Beside the switchgear bay of an indoor cabinet, protection IP20, a fixed piece of outer skin closes the left side from the front post back to the middle post; 200 are needed a year. Its outer face lies 7.5 mm outside the posts, flush with the removable panel behind it; it may fill 309 mm from the front post's front face to that panel and 1,396 mm from the floor sheet to the roof, and the posts, whose corners are rounded to 5 mm, offer flat support from 5 to 35 mm and from 298 mm on. Between the posts, rails run behind the wall up to 60 mm and from 1,356 mm above the floor sheet. Cables may enter at two places centred 161 mm behind the post's front face, 93 and 1,318 mm above the floor sheet, each through a clear opening 85 mm wide and 70 mm high, which a 140 x 110 mm cover closes with four M4 screws, 110 mm apart across and 56 mm in height, driven from outside.

The wall carries only itself and two covers, so 1.5 mm DC01 sheet is enough if its edges are stiff. All four are folded back to a depth of 7.5 mm. The upright folds also bridge the distance to the posts, and bring the outer face level with the next panel. Laser and press brake suit 200 a year.

The sheet measures 299 x 1,395 mm. It starts 8 mm behind the front post's front face, and leaves 2 mm to the panel behind and 1 mm under the roof. The folds stop short of the corners, so that the bends don't run into one another. The 8 mm put the front fold on the flat of the front post. If the sheet started level with the post's front face, this fold would stand over the rounded corner and miss it by 1.1 mm, a poor gap for a stitch weld in 1.5 mm sheet.

The lower opening can't meet the brief in both height and place. Centred 93 mm above the floor sheet, it would have the lower rail 2 mm inside it, and 68 mm of height clear instead of 70; over this rail, 70 mm can't be centred lower than 95 mm. I have put the opening at 98 mm, with its holes and cover. All 70 mm are then clear, and 3 mm are left to the rail, as at the upper opening. That is 5 mm higher than the brief asks, so the lead engineer must choose: 98 mm with 70 mm clear, or 93 mm with 68 mm clear.

Each opening has corners of 6 mm radius and four holes of 5.4 mm round it. These take pressed-in M4 nuts, because 1.5 mm of sheet would hold only two turns of thread and nobody could hold a loose nut from outside. The wall is stitch-welded to both posts and powder-coated with the frame.

CAD program (FreeCAD, mm):

```python
"""Left wall.

It lies with its outer face on z = 0 and its middle on the origin; x runs to the back of the cabinet, y up.
The places below count from the door's face, 22 before the front post, and from the ground, 92 under the top of the floor sheet.
"""

import math

import FreeCAD as App
import Part
from FreeCAD import Vector

BODY_H = 1400
SKID_H = 90
SKIN_T, DECK_T = 1.5, 2  # walls and panels; door, roof and floor
PAN = 7.5  # depth of the folded walls and panels
SEAM = 4
TOP = SKID_H + BODY_H
FLOOR_Z, ROOF_Z = SKID_H + DECK_T, TOP - DECK_T
SKIN_TOP = ROOF_Z - 1
FRONT_Y = 22
WALL_Y = FRONT_Y + 8  # front edge, on the flat of the front post
PANEL_Y = 331
COVER_Y = 183
COVER_ZS = (190, 1410)  # both openings clear the rails by 3
COVER_PITCH = (110, 56)
COVER_WINDOW = (85, 70)
CLINCH = {4: (5.4, 7.9, 2), 6: (8.7, 11, 4)}  # shank, body, height
BOTH = (-1, 1)


def corners(pitch, u=0, v=0):
    return [(u + a * pitch[0] / 2, v + b * pitch[1] / 2) for a in BOTH for b in BOTH]


def boss(d, z0, z1, points=((0, 0),)):
    return [Part.makeCylinder(d / 2, z1 - z0, Vector(x, y, z0)) for x, y in points]


def slab(w, h, r, z0, z1, points=((0, 0),)):
    """A rectangle with round corners, from z0 to z1."""
    box = Part.makeBox(w, h, z1 - z0, Vector(-w / 2, -h / 2, z0))
    upright = [e for e in box.Edges if e.BoundBox.ZLength > (z1 - z0) / 2]
    rounded = box.makeFillet(r, upright)
    return [rounded.translated(Vector(x, y, 0)) for x, y in points]


def bent_strip(span, deep, width, t):
    """Strip along X with both ends bent up, with an inside radius of one thickness."""
    a, y = span / 2, -width / 2
    c = a - 2 * t  # centre of the bends, at z = 2 * t

    def line(x0, z0, x1, z1):
        return Part.makeLine(Vector(x0, y, z0), Vector(x1, y, z1))

    def bend(side, r):
        k = r * math.sqrt(0.5)
        return Part.Arc(
            Vector(side * c, y, 2 * t - r),
            Vector(side * (c + k), y, 2 * t - k),
            Vector(side * (c + r), y, 2 * t),
        ).toShape()

    edges = [
        line(-a, deep, -a, 2 * t),
        bend(-1, 2 * t),
        line(-c, 0, c, 0),
        bend(1, 2 * t),
        line(a, 2 * t, a, deep),
        line(a, deep, a - t, deep),
        line(a - t, deep, a - t, 2 * t),
        bend(1, t),
        line(c, t, -c, t),
        bend(-1, t),
        line(-a + t, 2 * t, -a + t, deep),
        line(-a + t, deep, -a, deep),
    ]
    return Part.Face(Part.Wire(edges)).extrude(Vector(0, width, 0))


def pan(w, h, deep, t):
    """A sheet on z = 0 with four edges folded up; the corners are notched."""
    across = bent_strip(w, deep, h - 5 * t, t)
    along = bent_strip(h, deep, w - 5 * t, t).rotated(Vector(0, 0, 0), Vector(0, 0, 1), 90)
    return across.fuse(along).removeSplitter()


WALL_W, WALL_MID = PANEL_Y - SEAM / 2 - WALL_Y, (PANEL_Y - SEAM / 2 + WALL_Y) / 2
SKIN_H, SKIN_MID = SKIN_TOP - FLOOR_Z, (SKIN_TOP + FLOOR_Z) / 2
COVER_SCREWS = [point for z in COVER_ZS for point in corners(COVER_PITCH, COVER_Y, z)]

wall = pan(WALL_W, SKIN_H, PAN, SKIN_T)
windows = slab(*COVER_WINDOW, 6, 0, SKIN_T, [(COVER_Y - WALL_MID, z - SKIN_MID) for z in COVER_ZS])
holes = boss(CLINCH[4][0], 0, SKIN_T, [(y - WALL_MID, z - SKIN_MID) for y, z in COVER_SCREWS])

result = wall.cut(windows + holes)
Part.show(result)
```
